The hollow base of a palletizing arm is open underneath, and a cable loom hangs in it. This part closes the opening.

- The base has a round recess, 330 mm across, whose seat lies 10 mm above the floor. The opening inside it is 296 mm across.
- Six M5 threads, 10 deep, stand in that seat on a 312 mm circle, the first 30° from straight ahead.
- The loom hangs down to 16.5 mm above the floor and must not rub.
- Nothing may touch the floor, screw heads included.
- Spilt liquid that gets into the base must be able to leave.
- Indoors, damp floor, no load but its own weight.
- 300 a year.

This is a flat cover with no load, so I cut it by laser from 2 mm DC01 sheet and zinc plate it against the damp floor. A disc of 326 mm drops into the 330 recess with 2 mm to spare all round, and overlaps the opening by 15 mm.

Six holes of 5.5 mm take the M5 screws. With the plate 2 mm thick, a 5 mm cap head ends 3 mm above the floor, so no countersinking is needed. The plate's upper face lies on the seat at 10 mm, which leaves 6.5 mm under the loom.

One more 5.5 mm hole, 100 mm ahead of the centre, lets liquid out. It has the same size as the screw holes and costs only a moment of cutting.

The part in build123d (millimetres):

```python
"""Floor plate. Its underside lies on z = 0, which is 8 mm above the floor; +x is straight ahead."""

import math
from typing import NamedTuple
from build123d import *

def polar(radius, angle, about=(0, 0)):
    return (about[0] + radius * math.cos(math.radians(angle)), about[1] + radius * math.sin(math.radians(angle)))


def ring(circle, count, start=0, about=(0, 0)):
    return [polar(circle / 2, start + 360 * k / count, about) for k in range(count)]


CLEAR = {3: 3.4, 4: 4.5, 5: 5.5, 6: 6.6, 8: 9, 10: 11, 14: 15.5}
FLOOR_PLATE = 326
FLOOR_SCREWS = ring(312, 6, 30)
FLOOR_WEEP = (100, 0)  # in the floor plate
SHEET = 2


class Sheet(NamedTuple):
    """A flat piece: a rounded rectangle or a disc, with round holes (diameter, points), windows (size, points) and tapped holes (size, points)."""

    size: tuple  # width, height and corner radius, or the diameter alone
    thick: float
    holes: list
    windows: list = []
    threads: list = []


FLOOR_SHEET = Sheet((FLOOR_PLATE,), SHEET, [(CLEAR[5], FLOOR_SCREWS + [FLOOR_WEEP])])
sheet = FLOOR_SHEET

with BuildPart() as piece:
    with BuildSketch():
        RectangleRounded(*sheet.size) if len(sheet.size) > 1 else Circle(sheet.size[0] / 2)
        for size, points in sheet.holes + sheet.threads:
            with Locations(*points):
                Circle(size / 2, mode=Mode.SUBTRACT)
        for size, points in sheet.windows:
            with Locations(*points):
                RectangleRounded(*size, mode=Mode.SUBTRACT)
    extrude(amount=sheet.thick)

result = piece.part
```
